- Holds a two-stage gear train in oil and joins a servo motor to a machine. Distances run forward from the motor joint, heights from the motor's axis.
- Motor: pilot 80 x 18, four M6 on a 102 circle.
- Countershaft, 26.4 aside and 28.2 up: bearings 35 x 11 at 105 to 116 and 35 x 10 at 61 to 71; a 35 x 7 cap in front.
- Output, 17 down: bearings 55 x 13 at 128 to 141 and 40 x 12 at 61 to 73; a 55 x 7 seal in front.
- Retaining rings DIN 472, 55 x 2 and 35 x 1.5, hold the two front bearings, each over a 0.5 shim.
- Machine: 65 h7 spigot ending at 152.5; five M8 on an 85 circle, face at 145.
- Wheels 81.5 x 22 centred at 92 and 60.5 x 13 at 49.5 enter from below, where a lid closes the case 69.8 down.
- Lid: an O-ring, and four M6 57.5 to each side at 34.5 and 110.
- Clamp block: on a seat 11.5 down, on the side away from the countershaft; its M5 enters from below, 60.3 aside at 8.
- Loads: 140 N m; 2,500 N across the output shaft at 181.
- Width up to 150. 4,000 a year.

Both shafts need a bearing in mid-case, so a 5 mm wall stands there with a boss round each bore. Those bosses would trap a steel core drawn out through the lid opening. I therefore pour A356 in a gravity die round a sand core, with walls of about 4.5 mm and 1° of draft.

The case is one piece, with its lid below, so no joint crosses a bearing bore. All bearing bores are cut from the front, which keeps each pair in line. One 35 mm bore takes both countershaft bearings and the cap; one 55 mm bore takes the front output bearing and the seal. Both rear bearings stop on shoulders at 61.

The M8 threads are 16 deep, twice their diameter, and stand in five ribs blended into the output boss. A 140 N m jam puts 140 / 0.0425 / 5 = 660 N across each screw, which clamping friction carries. A 26 mm window lets oil through the middle wall.

The part in build123d (millimetres):

```python
"""Gear case.

X (u) runs across, toward the countershaft's side, and Y (v) up, both from the motor's axis; the near side is -X.
Z is the station: 0 at the motor joint, and negative forward, toward the output.
"""

from functools import cache
from math import cos, radians, sin, sqrt, tan
from build123d import *

CASE_STOCK = 1.2
LEAD_IN = 0.5
MODULE_1, HELIX_1, PINION_1, WHEEL_1 = 1, 25, 17, 53
MODULE_2, HELIX_2, PINION_2, WHEEL_2 = 1.5, 13, 17, 51
CENTRES_1 = MODULE_1 * (PINION_1 + WHEEL_1) / 2 / cos(radians(HELIX_1))
CENTRES_2 = MODULE_2 * (PINION_2 + WHEEL_2) / 2 / cos(radians(HELIX_2))
OUTPUT_DROP = 17
OUTPUT = (0, -OUTPUT_DROP)
COUNTER_V = (CENTRES_2**2 - CENTRES_1**2 - OUTPUT_DROP**2) / (2 * OUTPUT_DROP)
COUNTER = (sqrt(CENTRES_1**2 - COUNTER_V**2), COUNTER_V)
B6006 = (30, 55, 13)
B6003 = (17, 35, 10)
B6202 = (15, 35, 11)
B6203 = (17, 40, 12)
SHIM = 0.5
CASE_HALF, CASE_WALL, CASE_DRAFT, CASE_EDGE, RIB_BLEND, ROOT_BLEND = 65, 4.5, 1, 1.5, 2, 1.5
CASE_FRONT, COLLAR, BAND, CASE_PARTING, CASE_REAR = -123, -77, -73.5, -70, -22
BAND_PROUD = 0.5
LID_FACE = -69.8
FRONT_WALL = [(38, CASE_FRONT, 8), (46, -119.5, 8)]  # plan view, from the middle outward
REAR_WALL = [(46, -26, 6), (39, CASE_REAR, 6)]
FRONT_CORNER, REAR_CORNER = -117, -28.5
ROOF_CROWN, ROOF_FAR, ROOF_STEP, ROOF_NEAR = (12, 68.4), 59, (-41, 62.6), 50
NOSE_ROOF, NOSE_EAVES, NOSE_STEP, NOSE_RISE = 48.5, 32.5, 45, 5.5
RAMP_U, RAMP_TOP = (11, 46), 61
SPIGOT_D, SPIGOT_FACE, OUTPUT_FACE = 65, -152.5, -145
RIB_CIRCLE, RIB_COUNT, RIB_W, RIB_THREAD, RIB_DEPTH = 85, 5, 13, 8, 16
BULGE_D, BULGE_FACE = 42, -126
NECK_R, NECK_BORE, NECK_SEAT = 56.5, 80, 19
NECK_BOSS_W, NECK_BOSS_R, NECK_RIB_W = 20, 64.3, 5
NECK_GUSSETS = [(45, 72, 65), (135, 72, 65), (232, 77.5, 68.5), (308, 77.5, 68.5)]  # angle, radius at the root and at the motor
MOTOR_BOLTS, MOTOR_THREAD = 102, 14  # bolt circle, depth of M6
LID_SCREWS = [(side * 57.5, x) for side in (-1, 1) for x in (-110, -34.5)]
POST_R, POST_H, LID_THREAD = 5.9, 20, 12
WEB, WEB_T, WEB_FOOT = -72, 5, -46  # middle wall: front face, thickness, lower edge
WEB_BOSS_T, BOSS_WALL = 12.5, 5
WEB_SHOULDER = -61  # both rear bearings stop here
WINDOW, WINDOW_D = (-25, 26), 26  # oil way through the middle wall
OUTPUT_BEARING, COUNTER_BEARING = -141, -116  # front faces
OUTPUT_RING, COUNTER_RING = (58, 2), (37, 1.5)  # DIN 472 grooves: diameter, ring thickness
BLOCK_SCREW, BLOCK_SEAT = (-60.3, -8), -11.5  # (u, station), v
BLOCK_EDGE = 7.5  # 1.5 d round the screw: the block reaches into a seat in the neck
SEAT_CUTTER, SEAT_U, SEAT_FROM, SEAT_H = 12, BLOCK_SCREW[0] + BLOCK_EDGE + 0.5, -24.5, 15
CORD_INSET, CORD_LAND = 3.7, 2.4  # from the O-ring's line to the outside and to the opening


def polar(r, angle):
    return r * cos(radians(angle)), r * sin(radians(angle))


def lean(length, angle):
    """How far a face drafted by angle leans over length."""
    return length * tan(radians(angle))


def level(z):
    return Plane.XY.offset(z)


def outline(corners):
    """A closed outline through corners (x, y), or (x, y, radius) where they are rounded."""
    with BuildSketch() as sketch:
        Polygon(*[corner[:2] for corner in corners], align=None)
        for x, y, radius in (corner for corner in corners if len(corner) > 2):
            fillet(sketch.vertices().sort_by_distance((x, y))[0], radius)
    return sketch.sketch


def drafted(sketch, amount, angle):
    """A prism that narrows from its sketch by angle a side."""
    face = sketch.face()
    with BuildPart() as prism:
        extrude(face, amount)
        sides = prism.faces().filter_by(lambda side: abs(side.normal_at().dot(face.normal_at())) < 0.5)
        draft(sides, Plane(face), angle if amount > 0 else -angle)
    return prism.part


def both_sides(half):
    """The corners of one side, then their mirror image about Y."""
    return half + [(-x, *rest) for x, *rest in reversed(half)]


def section(corners, centre=(0, 0)):
    """A half section (radius, z), ready to revolve about the line through centre."""
    return Pos(*centre) * (Plane.XZ * outline(corners))


def line_at(centre):
    return Axis((*centre, 0), (0, 0, 1))


def oblong(x0, x1, y0, y1, radius):
    return outline([(x0, y0, radius), (x1, y0, radius), (x1, y1, radius), (x0, y1, radius)])


def discs(d, centres=((0, 0),)):
    with BuildSketch() as sketch:
        with Locations(*centres):
            Circle(d / 2)
    return sketch.sketch


def kidney(radius, width, angle, arc):
    with BuildSketch() as sketch:
        with BuildLine(mode=Mode.PRIVATE) as middle:
            CenterArc((0, 0), radius, angle - arc / 2, arc)
        SlotArc(middle.wire(), width)
    return sketch.sketch


TAP_DRILL = {2.5: 2.05, 3: 2.5, 4: 3.3, 5: 4.2, 6: 5, 8: 6.8, 10: 8.5}
PITCH = {2.5: 0.45, 3: 0.5, 4: 0.7, 5: 0.8, 6: 1, 8: 1.25, 10: 1.5}


def drill_depth(d, depth):
    """A blind hole is drilled three pitches past its thread."""
    return depth + 3 * PITCH[d]


def drill_point(d):
    return d / 2 / tan(radians(59))


def tapped(d, depth):
    """A blind tapped hole that runs from the origin down -Z."""
    core, floor = TAP_DRILL[d] / 2, drill_depth(d, depth)
    with BuildPart() as hole:
        revolve(section([(0, 1), (d / 2, 1), (d / 2, -depth), (core, -depth), (core, -floor), (0, -floor - drill_point(2 * core))]), Axis.Z)
    return hole.part


def facing(point, normal):
    return Plane(point, z_dir=normal).location


RIBS = [(u, v - OUTPUT_DROP) for u, v in (polar(RIB_CIRCLE / 2, 90 + k * 360 / RIB_COUNT) for k in range(RIB_COUNT))]
MOTOR_SCREWS = [polar(MOTOR_BOLTS / 2, angle) for angle in range(0, 360, 90)]
BELOW = LID_FACE - 12
OUTPUT_STOP = OUTPUT_BEARING + B6006[2] + 0.3
COUNTER_BOSS = COUNTER_BEARING + B6202[2]


def plan_plane(v):
    """The plane at height v on which (u, station) are drawn; its normal points down."""
    return Plane.XZ.offset(-v)


def case_plan(inset=0.0):
    """Corners (u, station) of the case and its lid, seen from below."""
    front, rear = CASE_HALF - lean(CASE_PARTING - FRONT_CORNER, CASE_DRAFT), CASE_HALF - lean(REAR_CORNER - CASE_PARTING, CASE_DRAFT)
    return both_sides([
        *[(u - inset / 4, x + inset, r) for u, x, r in FRONT_WALL],
        (front - 0.3 - inset, FRONT_CORNER + inset, 3), (CASE_HALF - inset, CASE_PARTING), (rear - inset, REAR_CORNER - inset, 3),
        *[(u - inset / 4, x - inset, r) for u, x, r in REAR_WALL],
    ])


def cord_plan():
    """The line of the lid's O-ring, along the walls and inside the four screws."""
    (_, front), (u, rear) = LID_SCREWS[2:]
    wall, side, post = case_plan(CORD_INSET), CASE_HALF - 0.5 - CORD_INSET, u - POST_R
    return outline(both_sides([
        wall[0], (*wall[1][:2], 6), (post, wall[1][1] + 0.6, 4), (post, front + POST_R, 4), (side, front + POST_R + 1.1, 4),
        (side, rear - POST_R - 1.1, 4), (post, rear - POST_R, 4), (post, wall[5][1] - 0.9, 4), wall[5], wall[6],
    ]))


def inside_cord(distance):
    with BuildSketch() as sketch:
        add(cord_plan())
        offset(amount=-distance)
    return sketch.sketch


def roof_section(inset=0.0):
    """Across the case at its parting: a long crown over the first wheel, and a lower shoulder on the near side."""
    half, (step_u, step_v) = CASE_HALF - inset, ROOF_STEP
    step = [(step_u, step_v - inset, 3.2), (step_u - 1, step_v - 3 - inset, 0.8)] if inset < 1 else [(step_u + 2, step_v - 1.5 - inset, 6)]
    return outline([
        (half, BELOW), (half, ROOF_FAR - inset, 8), (ROOF_CROWN[0], ROOF_CROWN[1] - inset, 250), *step,
        (-56 + inset / 2, 56.3 - inset, 14), (-half, ROOF_NEAR + 0.6 - inset, 3), (-half, BELOW),
    ])


def nose_section(x, inset=0.0, flare=0.0):
    """Across the lower front half of the case at station x."""
    half = CASE_HALF - 0.4 - lean(CASE_PARTING - x, CASE_DRAFT) - inset
    rise = NOSE_RISE * (x - CASE_FRONT) / (COLLAR - CASE_FRONT) - inset + flare
    return level(x) * outline(both_sides([
        (half, BELOW), (half, NOSE_EAVES + rise + 1.5 * flare, 3), (56 - inset / 2, NOSE_EAVES + 9 + rise + flare, 12),
        (NOSE_STEP + 1, NOSE_ROOF - 4.2 + rise + flare * 0.2, 0.8), (NOSE_STEP - 0.5, NOSE_ROOF - 1.5 + rise, 2.5), (20, NOSE_ROOF + 0.3 + rise, 150),
    ]))


def ramp(inset=0.0):
    """The two sections of the ramp that climbs from the countershaft's boss to the collar."""
    near, far = RAMP_U[0] + inset, RAMP_U[1] - inset
    return [level(x) * outline([(near - 2, 30), (far + 2, 30), (far - 3, top - 2 - inset, 5), (near + 4, top - inset, 3)]) for x, top in ((CASE_FRONT + 1 + 2 * inset, NOSE_ROOF + 0.2 + inset * 0.6), (COLLAR + 1, RAMP_TOP))]


def neck_pocket(angle):
    return kidney((NECK_BORE / 2 + NECK_R) / 2, 7.5, angle, 54)


def ribbed(body, ribs):
    """A round boss with ribs blended in along it."""
    with BuildPart() as boss:
        add(body)
        add(ribs)
        fillet([edge for edge in boss.edges(Select.NEW) if edge.bounding_box().size.Z > 10], RIB_BLEND)
    return boss.part


def output_boss():
    root, face, r = CASE_FRONT + 4, OUTPUT_FACE - CASE_STOCK, SPIGOT_D / 2 + 1
    rib = oblong(r - 8, RIB_CIRCLE / 2 + RIB_W / 2 + 0.5, -RIB_W / 2 - 0.5, RIB_W / 2 + 0.5, RIB_W / 2)
    with BuildPart() as barrel:
        revolve(section([(0, face), (r + 0.15, face), (r + 0.6, root), (0, root)]), Axis.Z)
    with BuildPart() as ribs:
        for k in range(RIB_COUNT):
            extrude(Location((0, 0, root), 90 + k * 360 / RIB_COUNT) * rib, face - root, taper=CASE_DRAFT)
    with BuildPart() as boss:
        add(ribbed(barrel.part, ribs.part))
        revolve(section([(0, SPIGOT_FACE - CASE_STOCK), (r, SPIGOT_FACE - CASE_STOCK), (r + 0.15, face), (0, face)]), Axis.Z)
    return Pos(*OUTPUT) * boss.part


def neck():
    """The neck with its four gussets; and the boss on each side with the rib on top and below, whose blends run out in it."""
    root = REAR_CORNER - 2
    length, grow = CASE_STOCK - root, lean(CASE_STOCK - root, CASE_DRAFT)
    with BuildPart() as barrel:
        extrude(level(root) * discs(2 * (NECK_R + grow)), length, taper=CASE_DRAFT)
    with BuildPart() as heart:
        extrude(level(root) * discs(2 * (NECK_R + grow - 0.1)), length, taper=CASE_DRAFT)
    with BuildPart() as gussets:
        for angle, *tips in NECK_GUSSETS:
            loft([Location((0, 0, x), angle) * oblong(NECK_R - 3, tip, -w / 2, w / 2, 2) for x, tip, w in zip((root, CASE_STOCK), tips, (NECK_RIB_W + 2, NECK_RIB_W))], ruled=True)
    with BuildPart() as bosses:
        extrude(level(root) * oblong(-NECK_BOSS_R, NECK_BOSS_R, BLOCK_SEAT - grow - CASE_STOCK, BLOCK_SEAT + NECK_BOSS_W + grow, 2), length, taper=CASE_DRAFT)
        extrude(level(root) * oblong(-3.9, 3.9, -NECK_BOSS_R - 2.6, NECK_BOSS_R + 0.7, 3.3), length, taper=CASE_DRAFT)
    return ribbed(barrel.part, gussets.part), ribbed(heart.part, bosses.part)


@cache
def case_skin():
    """The gear case as the two die halves form it, with its stock."""
    with BuildPart() as case:
        # body: drafted both ways from the parting band, with its front and rear walls stepped back at the sides
        add(drafted(level(CASE_PARTING) * roof_section(), CASE_REAR - CASE_PARTING + 2, CASE_DRAFT))
        add(drafted(level(CASE_PARTING) * roof_section(), COLLAR - CASE_PARTING, CASE_DRAFT))
        loft([nose_section(CASE_FRONT - 2), nose_section(COLLAR - 5)], ruled=True)
        loft([nose_section(COLLAR - 5), nose_section(COLLAR - 2, flare=0.9), nose_section(COLLAR, flare=2.6)])
        past = CASE_HALF + 3
        ends = both_sides([*FRONT_WALL, (past, FRONT_CORNER + 0.5), (past, REAR_CORNER - 0.5), *REAR_WALL])
        extrude(plan_plane(BELOW - 1) * outline(ends), -170, mode=Mode.INTERSECT)
        for walls in (case.faces().filter_by(lambda f: f.bounding_box().max.Z < FRONT_CORNER + 1), case.faces().filter_by(lambda f: f.bounding_box().min.Z > REAR_CORNER - 1)):
            fillet([e for e in walls.edges() if e.center().Y > BELOW + 2 and sum(e in f.edges() for f in walls) == 1], CASE_EDGE)
        add(drafted(level(CASE_PARTING) * roof_section(-BAND_PROUD), BAND - CASE_PARTING, CASE_DRAFT))
        loft(ramp(), ruled=True)
        split(bisect_by=plan_plane(LID_FACE - CASE_STOCK), keep=Keep.BOTTOM)

        # the output boss and the neck for the motor, each blended into its wall, and the countershaft's boss
        gussets, bosses = neck()
        for boss in (output_boss(), gussets):
            add(boss)
            fillet(case.edges(Select.NEW), ROOT_BLEND)
        add(bosses)
        r = BULGE_D / 2
        revolve(section([(0, BULGE_FACE), (r - 0.3, BULGE_FACE, 1.5), (r, CASE_FRONT + 6), (0, CASE_FRONT + 6)], COUNTER), line_at(COUNTER))

        # cored pockets in the neck, and leads for the tapped ribs
        for angle in range(45, 360, 90):
            extrude(level(CASE_STOCK) * neck_pocket(angle), -21, taper=2, mode=Mode.SUBTRACT)
        extrude(level(OUTPUT_FACE - CASE_STOCK) * discs(6.2, RIBS), RIB_DEPTH + 3, taper=2, mode=Mode.SUBTRACT)
    return case.part


@cache
def case_core():
    """The sand core: the oil room with its middle wall and bosses, and the bores under size."""
    with BuildPart() as plan:
        extrude(plan_plane(LID_FACE - CASE_STOCK) * inside_cord(CORD_LAND), -POST_H - CASE_STOCK)
        extrude(plan_plane(LID_FACE + POST_H) * outline(case_plan(CASE_WALL)), -120)
    with BuildPart() as web:
        extrude(level(WEB) * oblong(-CASE_HALF, CASE_HALF, WEB_FOOT, ROOF_CROWN[1], 1), WEB_T)
        extrude(level(WEB) * discs(WINDOW_D, [WINDOW]), WEB_T, mode=Mode.SUBTRACT)
        for centre, d in ((OUTPUT, B6203[1]), (COUNTER, B6003[1])):
            r, end = d / 2 + BOSS_WALL, WEB + WEB_BOSS_T
            revolve(section([(0, WEB), (r + 2.5, WEB), (r + 2.5, WEB + WEB_T - 0.5), (r, WEB + WEB_T + 0.5, 2), (r, end, 1.5), (0, end)], centre), line_at(centre))
    with BuildPart() as core:
        loft([nose_section(CASE_FRONT, CASE_WALL), nose_section(WEB + 1, CASE_WALL)], ruled=True)
        loft(ramp(CASE_WALL), ruled=True)
        extrude(level(WEB + 1) * roof_section(CASE_WALL - 0.5), CASE_REAR - WEB)
        add(plan.part, mode=Mode.INTERSECT)
        add(web.part, mode=Mode.SUBTRACT)
        extrude(level(CASE_FRONT) * discs(B6202[1] + 2 * BOSS_WALL, [COUNTER]), COUNTER_BOSS - CASE_FRONT, mode=Mode.SUBTRACT)
        stop, through = WEB_SHOULDER - CASE_STOCK, WEB + WEB_BOSS_T + 1
        for centre, start, steps in (
            (OUTPUT, SPIGOT_FACE - CASE_STOCK, [(B6006[1] - 2 * CASE_STOCK, OUTPUT_STOP - CASE_STOCK), (50, OUTPUT_STOP + 3), (58, CASE_FRONT + 10), (B6203[1] - 2 * CASE_STOCK, stop), (34, through)]),
            (COUNTER, BULGE_FACE, [(B6003[1] - 2 * CASE_STOCK, stop), (30, through)]), ((0, 0), CASE_STOCK, [(NECK_BORE - 2 * CASE_STOCK, CASE_REAR - 12)]),
        ):
            for d, end in steps:
                extrude(level(start) * discs(d, [centre]), end - start)
                start = end
    return core.part


def bored(d, start, end, groove=None):
    """Half section of a bore from start to end with its lead-in, and a retaining ring's groove (diameter, from, to)."""
    way = 1 if end > start else -1
    ring = [(d / 2, groove[1]), (groove[0] / 2, groove[1]), (groove[0] / 2, groove[2]), (d / 2, groove[2])] if groove else []
    return [(0, start - way), (d / 2 + LEAD_IN + 1, start - way), (d / 2, start + way * LEAD_IN), *ring, (d / 2, end), (0, end)]


OUTPUT_GROOVE = (OUTPUT_RING[0], OUTPUT_BEARING - SHIM - OUTPUT_RING[1], OUTPUT_BEARING - SHIM + 0.15)
COUNTER_GROOVE = (COUNTER_RING[0], COUNTER_BEARING - SHIM - COUNTER_RING[1], COUNTER_BEARING - SHIM + 0.1)

with BuildPart() as case:
    add(case_skin())
    add(case_core(), mode=Mode.SUBTRACT)

    # lid face, and the seat of the clamp block under the near boss
    split(bisect_by=plan_plane(LID_FACE), keep=Keep.BOTTOM)
    extrude(plan_plane(BLOCK_SEAT) * oblong(SEAT_U - 20, SEAT_U, SEAT_FROM, 12, SEAT_CUTTER / 2), SEAT_H, mode=Mode.SUBTRACT)
    with Locations(*[facing((u, LID_FACE, x), (0, -1, 0)) for u, x in LID_SCREWS]):
        add(tapped(6, LID_THREAD), mode=Mode.SUBTRACT)
    extrude(plan_plane(BLOCK_SEAT - 1) * discs(5, [BLOCK_SCREW]), -NECK_BOSS_W - 3, mode=Mode.SUBTRACT)

    # output face: a 65 h7 spigot and five M8 on an 85 circle
    r = SPIGOT_D / 2
    revolve(section([(0, SPIGOT_FACE - 3), (0, SPIGOT_FACE), (r - LEAD_IN, SPIGOT_FACE), (r, SPIGOT_FACE + LEAD_IN), (r, OUTPUT_FACE), (r + 20, OUTPUT_FACE), (r + 20, SPIGOT_FACE - 3)], OUTPUT), line_at(OUTPUT), mode=Mode.SUBTRACT)
    with Locations(*[facing((u, v, OUTPUT_FACE), (0, 0, -1)) for u, v in RIBS]):
        add(tapped(RIB_THREAD, RIB_DEPTH), mode=Mode.SUBTRACT)

    # bearing bores, all from the front
    revolve(section(bored(B6006[1], SPIGOT_FACE, OUTPUT_STOP, OUTPUT_GROOVE), OUTPUT), line_at(OUTPUT), mode=Mode.SUBTRACT)
    revolve(section(bored(B6203[1], WEB, WEB_SHOULDER), OUTPUT), line_at(OUTPUT), mode=Mode.SUBTRACT)
    revolve(section(bored(B6003[1], BULGE_FACE, WEB_SHOULDER, COUNTER_GROOVE), COUNTER), line_at(COUNTER), mode=Mode.SUBTRACT)

    # motor face and seat
    split(bisect_by=Plane.XY, keep=Keep.BOTTOM)
    revolve(section(bored(NECK_BORE, 0, -NECK_SEAT)), Axis.Z, mode=Mode.SUBTRACT)
    with Locations(*MOTOR_SCREWS):
        add(tapped(6, MOTOR_THREAD), mode=Mode.SUBTRACT)

result = case.part
```
